A snow plough blade turns left and right on an upright pin. Two plates on the blade's back, one above and one below the push frame, hold that pin. We need the plate.

The pin's axis is the origin, x toward the blade. The pin is 16 mm. The blade's back is flat at x 101. Upright ribs, welded to it, have their inner faces at y ±135 and reach back to x 50. The actuator that turns the blade is pinned at x 71, y -91, with an 8 mm pin and a boss fixed to your plate, 20 mm across and 18.5 mm long, which takes the pull at its far end. A keeper on the main pin's head needs an M6 thread 39 mm from the axis. Lugs on the frame stand up to plate height from 59 mm behind the axis.

Pushing also tilts the blade, so one plate can take up to 4.3 kN at the pivot; the pair shares 3,650 N at the actuator's pin. When the blade hits a kerb, that pin is meant to break, at 5,300 N, and the plates must outlast it. The machine works in salt. 600 a year.

The load at the pivot lies in the plate's own plane, so a flat plate carries it well. On a 16 mm hole in 6 mm steel, 4.3 kN is only 45 MPa. The actuator's pull does bend the plate: 1,825 N at the boss's end, 21.5 mm from the plate's middle, makes 39 N m. Shared by a strip as wide as the boss on each side of it, that is about 165 MPa, against the 235 MPa at which S235 yields. It holds, but the plate works hardest there. At 5,300 N, just as the pin breaks, it is 57 N m and about 237 MPa, so the plate's faces begin to yield. A flat section gives way through its whole thickness only at one and a half times that yield moment, so the pin goes first, but there is little to spare before the first yielding. The 6 mm also gives the M6 keeper bolt a full diameter of thread. I use S235, laser-cut and powder coated after welding.

The front edge runs the full 270 mm between the ribs, for a long weld to the blade's back. Each side edge meets a rib over 35 mm, so a blow at the blade's end also reaches the plate through the ribs. Toward the pivot the plate narrows to a nose of 30 mm radius. That leaves 22 mm of steel round the pin, and stays well clear of the frame's lugs. A short horn stands on each side of the nose.

The 16 mm hole is drilled and reamed through both plates after welding, because heat would pull separate holes out of line. The actuator's hole is 8.3 mm.

The model, in CadQuery:

```python
"""Swivel plate."""

from math import cos, radians, sin
import cadquery as cq

PLATE = 6  # thickness
PIN_D = 16
FLAG_REACH, PIVOT_FLAG_TURN = 39, 42
EYE_HOLE = 8.3
SWING_PIN = (71, -91)
SKIN_T = 3
SKIN_P = 104
RIB_T = 4
RIB_YS = (137, 397, 457)


def polar(radius, angle):
    return (radius * cos(radians(angle)), radius * sin(radians(angle)))


front, half, nose = SKIN_P - SKIN_T, RIB_YS[0] - RIB_T / 2, 30
throat, horn = polar(nose, 98), (-4, 95)
plate = (
    cq.Workplane("XY")
    .moveTo(front, 0)
    .lineTo(front, half)
    .lineTo(66, half)
    .lineTo(*horn)
    .lineTo(11, 77)
    .threePointArc((18, 55), throat)
    .threePointArc(polar(nose, (98 + 180) / 2), (-nose, 0))
    .close()
    .extrude(PLATE)
    .mirror("XZ", union=True)
)
plate = (
    plate.faces(">Z")
    .workplane(origin=(0, 0, PLATE))
    .pushPoints([(0, 0)])
    .hole(PIN_D)
    .pushPoints([polar(FLAG_REACH, PIVOT_FLAG_TURN)])
    .hole(6)  # M6
    .pushPoints([SWING_PIN])
    .hole(EYE_HOLE)
)

result = plate
```
